An inductive sensor on a moving carriage has to find its zero near each end of a beam. Design the target it reads; 80 a year.

The beam is a steel tube, 200 mm high, with 5 mm walls and outer corners of 10 mm radius. The target goes on its vertical side and can be screwed into the wall. Heights are from the beam's top face.

The sensor passes with its face 10 mm from the beam's side, and reads steel at up to 10 mm. On one axis its lower edge is level with the beam's top, on the other 6 mm below it. On the first, the plate that holds the sensor passes 4 mm from the beam's side, from 27 mm above the top upward. It needs at least 15 mm of overlap in height, and must see the target over as much as 450 mm of travel. Speed is 1 m/s, so nothing may touch. Dry hall, a little oil.

On one axis the sensor never dips below the beam's top, so the beam itself can't be the target and the strip has to stand up past it. It's 66 mm high and rises 15 mm above the top, which gives the overlap asked for there and 21 mm on the other axis. It ends 12 mm below the plate that holds the sensor.

Mild steel gives an inductive sensor a strong signal. At 5 mm thick the strip brings the gap down to 5 mm, half the sensor's range, and still leaves room to pass. A length of 460 mm covers the 450 mm of travel with 5 mm to spare at each end.

It's laser-cut flat, with four 5.5 mm holes for M5 screws. They lie 18 and 40 mm below the beam's top, on the flat of the wall and clear of its rounded corner. The upper part of the strip is left free of screw heads, because the sensor passes there. Paint protects it.

CAD program (FreeCAD, mm):

```python
"""Reference strip. The origin is the middle of its back, on the beam's side and 18 mm below the beam's top; x runs along the beam, y up and z out toward the sensor."""

import FreeCAD as App
import Part
from FreeCAD import Vector

DOWN = Vector(0, 0, -1)
BOTH = (-1, 1)


def corners(dx, dy, z, x=0, y=0):
    return [Vector(x + a * dx / 2, y + b * dy / 2, z) for a in BOTH for b in BOTH]


CLEARANCE = {4: 4.5, 5: 5.5, 6: 6.6, 8: 9, 10: 11, 12: 13.5, 16: 18}
STRIP_L = 460
STRIP_H = 66
STRIP_T = 5
STRIP_SCREWS = corners(STRIP_L - 50, 22, STRIP_T, y=-11)

radius = 2

part = Part.makeBox(STRIP_L, STRIP_H, STRIP_T, Vector(-STRIP_L / 2, -STRIP_H / 2, 0))
upright = [e for e in part.Edges if e.BoundBox.ZLength > STRIP_T / 2]
part = part.makeFillet(radius, upright)

holes = [Part.makeCylinder(CLEARANCE[5] / 2, STRIP_T, p, DOWN) for p in STRIP_SCREWS]
part = part.cut(holes)

result = part
Part.show(result)
```
